This base carries a welding robot of about 200 kg on a workshop floor; 400 are needed a year. With the floor as z = 0, the slewing axis as centre and +x to the rear, it meets M16 anchors at x ±177, y ±136, M12 lifting eyes at x ±136, y ±177, and the slewing reducer's fixed Ø160 end at z 88, with nine M10 screws on Ø125, the first at 30° from +x, and an Ø8 pin at x −44. It also takes a Ø55 cable tube on the axis, an Ø26 stop pin at x 140 rising from z 118, a cable clamp (M6 at x 120, y ±67, z 70), a 186 × 104 socket panel at x 219 (M5 at y 0 and ±86, z 19 and 111) and old grease from the reducer at y 62.5, while a Ø344 skirt turns above z 133; loads are at least 2500 N·m tipping, which is the shoulder drive's peak, 1225 N·m slewing and 8.75 kN on the pin. The pin has an M6 screw through its middle and an Ø44 buffer round it. The base also takes an M5 earth screw on the drum's wall inside the socket box (y 0, z 86), an M8 plug in the box's roof at x 198, two O-rings under the reducer (bore 66 round the axis, bore 12 round the grease way) and half of a zero mark in the rim at +y.

Tipping sets the foot. Over the 272 mm anchor spacing, 2500 N·m pulls each of two anchors with 2500 / (2 × 0.272) = 4.6 kN, which a 405 mm square foot, 22 thick at the anchors, takes easily. Crossed reliefs 3 mm deep leave it standing on its four corners.

Ductile iron is stiff and cheap, and sand casting forms drum, deck and socket box in one piece. The drum is Ø344 like the skirt, with a 9 mm wall, and stops 2 mm below it. A 10 mm deck with four ribs carries a hub that is 18 thick under the reducer. The drum is open below, so the nine screws go in from underneath. At 30 kN each and a friction of 0.15 they hold 9 × 30 × 0.15 × 62.5 = 2530 N·m.

The stop pin's boss grows out of deck and drum wall together. A drilled way leads the old grease through the hub and a thicker fifth rib to a plug in the drum's side.

CAD program (CadQuery, mm):

```python
"""Base."""

import math
import cadquery as cq

CENTRE = (0, 0)
PITCH = {3: 0.5, 4: 0.7, 5: 0.8, 6: 1, 8: 1.25, 10: 1.5, 12: 1.75}
TAP_DRILL = {3: 2.5, 4: 3.3, 5: 4.2, 6: 5, 8: 6.8, 10: 8.5, 12: 10.2}
CLEAR = {3: 3.4, 4: 4.5, 5: 5.5, 6: 6.6, 8: 9, 10: 11}
CAP, BUTTON, GRUB, DOWEL = "ISO4762", "ISO7380", "ISO4026", "ISO2338"
LEAD_IN = 0.5
STOCK = 2.5
DRAFT = 1.1
DRILL_POINT = 140
CORD, GROOVE_WIDTH, GROOVE_DEPTH = 2, 2.7, 1.5  # O-rings: squeezed 25%, groove filled to 78%


def polar(r, angle, at=CENTRE):
    return at[0] + r * math.cos(math.radians(angle)), at[1] + r * math.sin(math.radians(angle))


def ring(d, count, start=0, at=CENTRE):
    return [polar(d / 2, start + 360 * k / count, at) for k in range(count)]


def grid(u, v, at=CENTRE):
    return [(at[0] + i * u, at[1] + j * v) for i, j in ((1, 1), (-1, 1), (-1, -1), (1, -1))]


class Bolts:
    """Like screws or dowels: they bear at `seat` and enter the piece that holds them at `face`."""

    def __init__(self, name, kind, size, length, axis, spots, seat, face):
        self.name = name
        self.kind = kind
        self.size = size
        self.length = length
        self.axis = axis
        self.spots = spots
        self.seat = seat
        self.face = face

    @property
    def way(self):
        return 1 if self.face > self.seat else -1

    @property
    def tip(self):
        return self.seat + self.way * self.length

    @property
    def thread_end(self):
        return self.tip + self.way * math.ceil(1.6 * PITCH[self.size])

    @property
    def drill_end(self):
        return self.tip + self.way * 2 if self.kind == DOWEL else self.thread_end + self.way * math.ceil(2 * PITCH[self.size])


MARK_WIDTH, MARK_DEPTH, MARK_LENGTH = 4, 2, 20  # the zero mark's notch
FOOT, FOOT_CORNER, FOOT_WEB, FOOT_TOP, FOOT_PAD_FROM, FOOT_RELIEF = 405, 50, 19, 22, 92, (130, 3)
ANCHOR_FAR, ANCHOR_NEAR, ANCHOR_D, ANCHOR_FACE_D = 177, 136, 18, 32
ANCHORS = grid(ANCHOR_FAR, ANCHOR_NEAR)
EYE_THREAD, EYES = 12, grid(ANCHOR_NEAR, ANCHOR_FAR)
DRUM_D, DRUM_WALL, BASE_TOP, BASE_PARTING = 344, 9, 131, 12
DECK, DECK_HUB_D, DECK_HUB_UNDER = (80, 92), 176, 70
BOX_WIDTH, BOX_TOP, BOX_FACE, BOX_RIM, PANEL = 188, 118, 219, 12, 3
BOX_MIDDLE = (BASE_PARTING + BOX_TOP) / 2
PANEL_SCREWS = Bolts("Panel screw", BUTTON, 5, 10, "X", [(y, BOX_MIDDLE + k * 46) for y in (-86, 0, 86) for k in (-1, 1)], BOX_FACE + PANEL, BOX_FACE)
BASE_CLAMP_AT = (120, 0)
BASE_CLAMP_UNDER = 32
BASE_CLAMP_SCREWS = Bolts("Base clamp screw", CAP, 6, 50, "Z", ring(134, 2, 90, BASE_CLAMP_AT), BASE_CLAMP_UNDER, DECK_HUB_UNDER)
BOX_BACK, EARTH_TAG = DRUM_D / 2 + 1.5, (CLEAR[5], 10, 1)
EARTH_SCREW = Bolts("Earth screw", CAP, 5, 8, "X", [(0, 86)], BOX_BACK + EARTH_TAG[2], BOX_BACK)
STOP_D = 26
STOP_DEPTH = 26
STOP_SCREW_SEAT = 32
STOP_BOSS = (46, 47)
BUFFER_D = 44
J1_STOP_AT = (140, 0)  # inside the drum; met 166 degrees each way
J1_STOP_SCREW = Bolts("J1 stop screw", CAP, 6, 70, "Z", [J1_STOP_AT], BOX_TOP + STOP_SCREW_SEAT, BOX_TOP - STOP_DEPTH)
BOX_PLUG = Bolts("Box plug", GRUB, 8, 8, "Z", [(198, 0)], BOX_TOP, BOX_TOP - 1)
DRAIN_AT, DRAIN_END, DRAIN_D, DRAIN_RING, DRAIN_RIB = (0, 62.5), 56, 8, 12, 24  # old grease leaves the J1 reducer through its carrier and the deck
DRAIN_PLUG = Bolts("J1 drain plug", GRUB, 12, 12, "Y", [(DRAIN_AT[0], 79)], DRUM_D / 2 + 1, DRUM_D / 2 - DRUM_WALL)
J1_OUTPUT = 88
J1_CARRIER_D = 160
J1_FACE_RING = 66
J1_OUTPUT_SCREWS = Bolts("J1 output screw", CAP, 10, 35, "Z", ring(125, 9, 30), DECK_HUB_UNDER, J1_OUTPUT)
J1_DOWEL = Bolts("J1 dowel", DOWEL, 8, 20, "Z", [(-44, 0)], J1_OUTPUT + 10, J1_OUTPUT)
J1_TUBE_D = 55
J1_MARK_R = DRUM_D / 2 - 4


def seated(axis, at):
    """The place of something round whose own z runs along an axis."""
    origin, x_dir, normal = {
        "X": ((0, at[0], at[1]), (0, 1, 0), (1, 0, 0)),
        "Y": ((at[0], 0, at[1]), (1, 0, 0), (0, 1, 0)),
        "Z": ((at[0], at[1], 0), (1, 0, 0), (0, 0, 1)),
    }[axis]
    return cq.Location(cq.Plane(origin, x_dir, normal))


def level(z):
    return cq.Workplane("XY", origin=(0, 0, z))


def turned(axis, outside, inside=None, spots=(CENTRE,)):
    """Revolves what lies between two runs of (diameter, station) points."""
    inside = inside or [(0, outside[0][1]), (0, outside[-1][1])]
    profile = list(dict.fromkeys((d / 2, w) for d, w in outside + inside[::-1]))
    solid = cq.Workplane("XZ").polyline(profile).close().revolve(360, (0, 0, 0), (0, 1, 0)).val()
    return cq.Workplane("XY").newObject([solid.moved(seated(axis, at)) for at in spots])


def rod(d, a, b, spots=(CENTRE,)):
    return turned("Z", [(d, a), (d, b)], spots=spots)


def bore(d, mouth, floor, at=CENTRE):
    """A bore with a lead-in at its mouth and a flat floor."""
    way = math.copysign(LEAD_IN, floor - mouth)
    return turned("Z", [(d + 2 * LEAD_IN, mouth), (d, mouth + way), (d, floor)], spots=[at])


def face_groove(ring_d, face, way, at=CENTRE):
    """The groove of an O-ring of that bore, which pressure from inside lays against the outer wall."""
    outer, floor = ring_d + 2 * CORD, face + way * GROOVE_DEPTH
    return turned("Z", [(outer, face), (outer, floor)], [(outer - 2 * GROOVE_WIDTH, face), (outer - 2 * GROOVE_WIDTH, floor)], [at])


def drill_point(d):
    return d / 2 / math.tan(math.radians(DRILL_POINT / 2))


def stepped(bolts, start, step, core, end):
    """A blind hole of the bolts' size down to a step, and the core drilling behind it."""
    return turned(bolts.axis, [(bolts.size, start), (bolts.size, step), (core, step), (core, end), (0, end + bolts.way * drill_point(core))], spots=bolts.spots)


def tap(bolts):
    """The blind threads that take these screws."""
    return stepped(bolts, bolts.face, bolts.thread_end, TAP_DRILL[bolts.size], bolts.drill_end)


def grease_way(plug, end):
    """A plug's thread, and the drilling that goes on behind it to a station."""
    return stepped(plug, plug.seat - plug.way * 4, plug.thread_end, TAP_DRILL[plug.size], end)


def ream(dowel):
    """The blind reamed holes that hold these dowels."""
    return stepped(dowel, dowel.face, dowel.tip, dowel.size - 0.2, dowel.drill_end)


def base_body():
    drum_foot = DRUM_D + 4.4
    outline = cq.Sketch().rect(FOOT, FOOT).vertices().fillet(FOOT_CORNER)
    lower = (
        cq.Workplane(cq.Plane((0, 0, BASE_PARTING), (1, 0, 0), (0, 0, -1)))
        .placeSketch(outline)
        .extrude(BASE_PARTING + STOCK, taper=1.5)
    )
    upper = level(BASE_PARTING).placeSketch(outline).extrude(FOOT_WEB - BASE_PARTING, taper=1.5)
    body = lower.union(upper).faces(">Z").edges().fillet(4)

    # raised pads under the anchor bolts
    near, far, r, corner = FOOT_PAD_FROM, FOOT / 2 - 5, 5, FOOT_CORNER - 5
    anchor_pad = (
        level(FOOT_WEB - 1)
        .moveTo(near + r, near)
        .lineTo(far - r, near)
        .tangentArcPoint((r, r))
        .lineTo(far, far - corner)
        .tangentArcPoint((-corner, corner))
        .lineTo(near + r, far)
        .tangentArcPoint((-r, -r))
        .lineTo(near, near + r)
        .tangentArcPoint((r, -r))
        .close()
        .extrude(FOOT_TOP + 1.5 - (FOOT_WEB - 1), taper=10)
    )
    for k in range(4):
        body = body.union(anchor_pad.rotate((0, 0, 0), (0, 0, 1), 90 * k))

    blend = [(drum_foot / 2 + 8 - 8 * math.sin(a), FOOT_WEB + 8 - 8 * math.cos(a)) for a in (0, math.pi / 4, math.pi / 2)]
    drum = (
        cq.Workplane("XZ")
        .moveTo(0, BASE_PARTING)
        .lineTo(blend[0][0], BASE_PARTING)
        .lineTo(*blend[0])
        .threePointArc(blend[1], blend[2])
        .lineTo(DRUM_D / 2, BASE_TOP + STOCK)
        .lineTo(0, BASE_TOP + STOCK)
        .close()
        .revolve(360, (0, 0, 0), (0, 1, 0))
    )
    box_end = BOX_FACE + 2 * STOCK
    box = (
        level(BASE_PARTING)
        .moveTo((100 + box_end) / 2, 0)
        .rect(box_end - 100, BOX_WIDTH + 4)
        .extrude(BOX_TOP - BASE_PARTING, taper=DRAFT)
    )
    return body.union(drum).union(box)


def base_room():
    inside = DRUM_D - 2 * DRUM_WALL
    under = (
        turned("Z", [(inside + 4, -10), (inside + 2, DECK[0])], [(0, -10), (0, DECK_HUB_UNDER - STOCK), (DECK_HUB_D - 8, DECK_HUB_UNDER - STOCK), (DECK_HUB_D + 20, DECK[0])])
        .faces(">Z")
        .edges()
        .fillet(5)
    )
    ribs = (  # ribs under the deck
        level(DECK_HUB_UNDER)
        .polarArray((DECK_HUB_D + inside) / 4, 45, 360, 4)
        .rect((inside - DECK_HUB_D) / 2 + 8, 8)
        .extrude(2 * (DECK[0] - DECK_HUB_UNDER))
    )
    drain_rib = cq.Workplane("XY", origin=(0, DECK_HUB_D / 2 - 8, DECK_HUB_UNDER)).box(
        DRAIN_RIB, DRUM_D / 2 - DECK_HUB_D / 2 + 8, DECK[0] - DECK_HUB_UNDER, centered=(True, False, False)
    )
    clamp_bosses = turned("Z", [(18, DECK_HUB_UNDER - STOCK), (22, DECK[0])], spots=BASE_CLAMP_SCREWS.spots)
    under = under.cut(ribs).cut(drain_rib).cut(clamp_bosses)

    over = (
        turned("Z", [(inside, DECK[1] - 2), (inside, BASE_TOP + 10)], [(DECK_HUB_D + 10, DECK[1] - 2), (DECK_HUB_D, DECK[1] + STOCK), (0, DECK[1] + STOCK), (0, BASE_TOP + 10)])
        .faces("<Z")
        .edges(cq.selectors.RadiusNthSelector(-1))
        .fillet(5)
        .cut(turned("Z", [(STOP_BOSS[0] + 6, DECK[0]), (STOP_BOSS[0] + 3, BOX_TOP + STOCK)], spots=[J1_STOP_AT]))
    )
    tube = rod(J1_TUBE_D - 2 * STOCK, 0, BASE_TOP)
    box = (
        cq.Workplane("YZ", origin=(100, 0, BOX_MIDDLE))
        .placeSketch(cq.Sketch().rect(BOX_WIDTH - 2 * BOX_RIM - 2, BOX_TOP - BASE_PARTING - 2 * BOX_RIM).vertices().fillet(6))
        .extrude(BOX_FACE + 10 - 100)
        .cut(rod(2 * BOX_BACK, DECK_HUB_UNDER, BASE_TOP))
    )
    return under.union(over).union(tube).union(box)


base = base_body().cut(base_room())

# mounting face, with a relief in the middle of each side
base = (
    base.cut(level(-10).rect(2 * FOOT, 2 * FOOT).extrude(10))
    .cut(level(0).rect(FOOT_RELIEF[0], 2 * FOOT).extrude(FOOT_RELIEF[1]))
    .cut(level(0).rect(2 * FOOT, FOOT_RELIEF[0]).extrude(FOOT_RELIEF[1]))
    .cut(rod(ANCHOR_D, 0, BASE_TOP, ANCHORS))
    .cut(rod(EYE_THREAD, 0, BASE_TOP, EYES))
    .cut(rod(ANCHOR_FACE_D, FOOT_TOP, FOOT_TOP + 5, ANCHORS))
)

# rim and the seat of the J1 reducer
zero_mark = (
    level(BASE_TOP - MARK_DEPTH)
    .pushPoints([polar(J1_MARK_R + MARK_LENGTH / 2, 90)])
    .slot2D(MARK_LENGTH + MARK_WIDTH, MARK_WIDTH, 90)
    .extrude(MARK_DEPTH)
)
base = (
    base.cut(rod(DRUM_D + 10, BASE_TOP, BASE_TOP + 10))
    .cut(rod(DECK_HUB_D + 20, DECK[1], DECK[1] + 5))
    .cut(rod(DECK_HUB_D + 4, DECK_HUB_UNDER - 5, DECK_HUB_UNDER))
    .cut(bore(J1_CARRIER_D, DECK[1], J1_OUTPUT))
    .cut(bore(J1_TUBE_D, DECK_HUB_UNDER, J1_OUTPUT))
    .cut(rod(CLEAR[J1_OUTPUT_SCREWS.size], DECK_HUB_UNDER, J1_OUTPUT, J1_OUTPUT_SCREWS.spots))
    .cut(ream(J1_DOWEL))
    .cut(face_groove(J1_FACE_RING, J1_OUTPUT, -1))
    .cut(zero_mark)
)

# grease drain, and the seats of the cable clamp
base = (
    base.cut(face_groove(DRAIN_RING, J1_OUTPUT, -1, DRAIN_AT))
    .cut(rod(DRAIN_D, DRAIN_PLUG.spots[0][1], J1_OUTPUT, [DRAIN_AT]))
    .cut(grease_way(DRAIN_PLUG, DRAIN_END))
    .cut(rod(24, DECK_HUB_UNDER - 5, DECK_HUB_UNDER, BASE_CLAMP_SCREWS.spots))
    .cut(tap(BASE_CLAMP_SCREWS))
)

# connector box
base = (
    base.cut(cq.Workplane("YZ", origin=(BOX_FACE, 0, 0)).rect(2 * BOX_WIDTH, 2 * BASE_TOP).extrude(10))
    .cut(tap(PANEL_SCREWS))
    .cut(rod(BOX_PLUG.size, BOX_TOP - BOX_RIM - 1, BOX_TOP + 4, BOX_PLUG.spots))
    .cut(tap(EARTH_SCREW))
    .cut(rod(BUFFER_D + 1, BOX_TOP, BOX_TOP + 5, [J1_STOP_AT]))
    .cut(bore(STOP_D, BOX_TOP, BOX_TOP - STOP_DEPTH, J1_STOP_AT))
    .cut(tap(J1_STOP_SCREW))
)

result = base
```
